The base of a six-legged motion platform is a level ring of three long and three short box tubes, 200 mm wide and 100 high, welded into a hexagon with 120° corners. Design the long side.

Datum: middle of its outer face, at floor level. The outer corners with the short tubes lie at x = ±850. Under the top wall, at x = ±595, sits a welded-in pad, 50 wide along x, with two M12 threads 40 and 160 from the outer face and an 8 mm pin hole at 100. A corner plate is bolted to each pad from above and covers the tube from x = ±550 outward. Before the plates go on, fitters must draw a cable harness through the tube by hand, from under the plates.

The legs load the tube lengthwise with up to 12 kN. It stands on a flat, dry hall floor. We need 90 a year.

The corners and the 200 × 100 section are given, so the choices are wall, end cuts and openings. I take stock S235 box tube with a 4 mm wall, sawn at 30° off square so that both tubes at a corner meet on the same mitre. Nothing has to thread into the thin wall, because the pads carry the threads.

Over each pad the top wall has two 13.5 mm clearance holes and one 8 mm hole for the pin. For the harness there is a 76 mm hole at x = ±690, large enough for fingers. It lies under the corner plate, 31 mm clear of the pad even at its rounded edge, and stops short of the mitre.

That hole is the weakest section. It leaves about 2000 mm² of steel, so 12 kN gives an average of 6 MPa. A hole saw is enough to cut it, but it leaves a burr and sharp edges, which would cut the fingers that reach in and the cables that are pulled over. So both edges of each 76 mm hole, outside and inside the wall, are deburred and rounded to 1 mm. This is done before the frame is welded, while the inner edge can be reached from the tube's open end.

The model, in build123d:

```python
"""Base long tube."""

import math
from build123d import *

TUBE_W, TUBE_H, TUBE_R = 200, 100, 6
TUBE_WALL = 4
MITRE = 30
BASE_LONG = 1700
PAD_PITCH = 120
BASE_PAD_X, TOP_PAD_X = 595, 360
DRAW_HOLE, DRAW_HOLE_X = 76, 690  # under the corner plates, for drawing in the harness
DRAW_HOLE_ROUND = 1  # on both sides of the wall, to spare fingers and cables
CLEAR = {3: 3.4, 4: 4.5, 5: 5.5, 6: 6.6, 8: 9, 10: 11, 12: 13.5}
DOWEL_D = 8
DOWN = (Align.CENTER, Align.CENTER, Align.MAX)
BASE_PADS, SHORT_PADS, TOP_PADS = ([(x, TUBE_W / 2) for x in xs] for xs in ((-BASE_PAD_X, BASE_PAD_X), (0,), (-TOP_PAD_X, TOP_PAD_X)))
DRAW_HOLES = [(s * DRAW_HOLE_X, TUBE_W / 2) for s in (-1, 1)]


def bore(d, depth, lead=0):
    Cylinder(d / 2, depth, align=DOWN, mode=Mode.SUBTRACT)
    if lead:
        Cone(d / 2, d / 2 + lead, lead, align=DOWN, mode=Mode.SUBTRACT)


def top(z, points=((0, 0),)):
    return Locations(*[Pos(x, y, z) for x, y in points])


def mitred_tube(length):
    """Along x, its outer face on y = 0 and its underside on z = 0."""
    back = length / 2 - TUBE_W * math.tan(math.radians(MITRE))
    with BuildPart() as tube:
        with BuildSketch(Plane.YZ):
            with Locations((TUBE_W / 2, TUBE_H / 2)):
                RectangleRounded(TUBE_W, TUBE_H, TUBE_R)
                RectangleRounded(TUBE_W - 2 * TUBE_WALL, TUBE_H - 2 * TUBE_WALL, TUBE_R - TUBE_WALL, mode=Mode.SUBTRACT)
        extrude(amount=length / 2, both=True)
        for s in (-1, 1):
            split(bisect_by=Plane((s * back, TUBE_W, 0), z_dir=(-s * math.cos(math.radians(MITRE)), -math.sin(math.radians(MITRE)), 0)))
    return tube.part


def over_pads(pads):
    """The holes in a tube's upper wall over its mounting pads."""
    with top(TUBE_H, [(x, y + s * PAD_PITCH / 2) for x, y in pads for s in (-1, 1)]):
        bore(CLEAR[12], TUBE_WALL)
    with top(TUBE_H, pads):
        bore(DOWEL_D, TUBE_WALL)


with BuildPart() as tube:
    add(mitred_tube(BASE_LONG))
    over_pads(BASE_PADS)
    with top(TUBE_H, DRAW_HOLES):
        bore(DRAW_HOLE, TUBE_WALL)
    fillet(tube.edges().filter_by(GeomType.CIRCLE).group_by(SortBy.RADIUS)[-1], DRAW_HOLE_ROUND)  # the draw holes are the largest

result = tube.part
```
